- Rubbing point between a fixed, live spring leaf and a plastic sleeve that turns with a motor shaft.
- It sits in a 2.6 mm hole in the leaf, which is 0.55 mm thick and 5 mm wide there, 24 mm from the shaft's axis.
- The sleeve's flat face must meet it 1.5 mm in front of the leaf.
- Behind the leaf, a fixed hub is 4.7 mm away.
- 0.75 N at up to 900 rpm, for a second or so at each start and again as the motor coasts down. Dry.
- It must not come loose over the motor's life.
- 40,000 a year.

The load is small but the contact is dry and runs at up to 2.3 m/s, so I want a plastic that slides without grease and can be formed over a hole. Plain PA6 does both.

The head is 5 mm across, the full width of the leaf, and 1.5 mm high. Its edge is rounded by 0.7 mm, so it can't dig into the sleeve if the leaf tilts. That leaves a flat 3.5 mm across, and 0.75 N on 9.6 mm² is under 0.1 MPa.

A 2.5 mm peg passes through the leaf with 0.1 mm of play. Its end is staked hot into a second head, 4 mm across and 0.8 mm high, well clear of the hub. Staking needs no extra piece and can't unscrew.

The part in OpenSCAD (millimetres):

```openscad
// Wear button. Z = 0 lies on the leaf; the peg is staked hot behind it.

$fn = 96;

LEAF_T = 0.55;
BUTTON_R = 2.5;
BUTTON_H = 1.5;
BUTTON_PEG = 1.25;
BUTTON_HEAD = [2, 0.8];
BUTTON_TOP_R = BUTTON_R - 0.1;
BUTTON_ROUND = 0.7;

staked = true;

r = BUTTON_PEG;
head = BUTTON_HEAD[0];
height = BUTTON_HEAD[1];
tail = staked
    ? [[r, -LEAF_T], [head, -LEAF_T], [head, -LEAF_T - height]]
    : [[r, -LEAF_T - height * pow(head / r, 2)]];

// The rounded rim is tangent to the flat top and the tapered side.
taper = atan((BUTTON_R - BUTTON_TOP_R) / BUTTON_H);
rim = [
    BUTTON_TOP_R + BUTTON_ROUND * tan(taper) - BUTTON_ROUND / cos(taper),
    BUTTON_H - BUTTON_ROUND
];
steps = 24;

rotate_extrude()
    polygon(concat(
        [[0, BUTTON_H]],
        [for (i = [0 : steps])
            let (a = 90 + (taper - 90) * i / steps)
            rim + BUTTON_ROUND * [cos(a), sin(a)]],
        [[BUTTON_R, 0], [r, 0]],
        tail,
        [[0, tail[len(tail) - 1][1]]]
    ));
```
